Where the motor leads leave the outer end of a quadcopter's arm, something must keep them off the sawn metal edge. The arm is a tube of 25 mm outside and 23 mm inside diameter; three leads of 2.4 mm lie one above another on its axis, 7.6 mm high together, and turn upward beyond the end. The piece has to stay in through vibration, rain and salt spray with no load but the leads' shaking, it needn't seal, and it should come out by hand for repairs; 200 a year.

Rubber can hold itself in the tube and be kind to the leads, so this is a push-in grommet of EPDM, which stands up to weather and salt water. It is pressed in a simple mould that splits at the shoulder.

The shank is 23.6 mm across for a 23 mm bore, and 10 mm long. A ring round its middle stands another 0.3 mm proud, to hold when the rubber is wet. The shank is hollow with a 3 mm wall, so it gives enough to be pushed in by hand, and its front edge is chamfered by 1 mm.

A 3 mm head, as wide as the tube, covers the sawn edge and stops the plug. The 10 mm hole passes the 7.6 mm stack of leads with room beside it, through which water can leave when the arm tips. Its outer edge is rounded to 1 mm where the leads turn.

CAD program (FreeCAD, mm):

```python
"""End plug. The grommet through which the motor leads leave the tube; it is no seal, and lets water out."""

import FreeCAD as App
import Part
from FreeCAD import Vector

TUBE_D = 25
TUBE_WALL = 1
PLUG_HEAD, PLUG_L, PLUG_BORE, PLUG_WALL = 3, 10, 10, 3
RUBBER_GRIP = 0.6  # by so much, on the diameter, the plug is tight in the tube
BEAD_H, BEAD_R = 0.3, 0.8  # the ring that keeps it in when wet

bore = TUBE_D / 2 - TUBE_WALL + RUBBER_GRIP / 2
bottom = Vector(0, 0, -PLUG_L)

plug = Part.makeCylinder(TUBE_D / 2, PLUG_HEAD)
plug = plug.fuse(Part.makeCylinder(bore, PLUG_L, bottom)).removeSplitter()
plug = plug.makeChamfer(1, [e for e in plug.Edges if e.CenterOfMass.z < -PLUG_L + 0.01])
plug = plug.fuse(Part.makeTorus(bore + BEAD_H - BEAD_R, BEAD_R, Vector(0, 0, -PLUG_L / 2))).removeSplitter()
plug = plug.cut(Part.makeCylinder(bore - PLUG_WALL, PLUG_L, bottom))
plug = plug.cut(Part.makeCylinder(PLUG_BORE / 2, PLUG_L + PLUG_HEAD, bottom))
plug = plug.makeFillet(1, [e for e in plug.Edges if e.CenterOfMass.z > PLUG_HEAD - 0.01])

result = plug
Part.show(result)
```
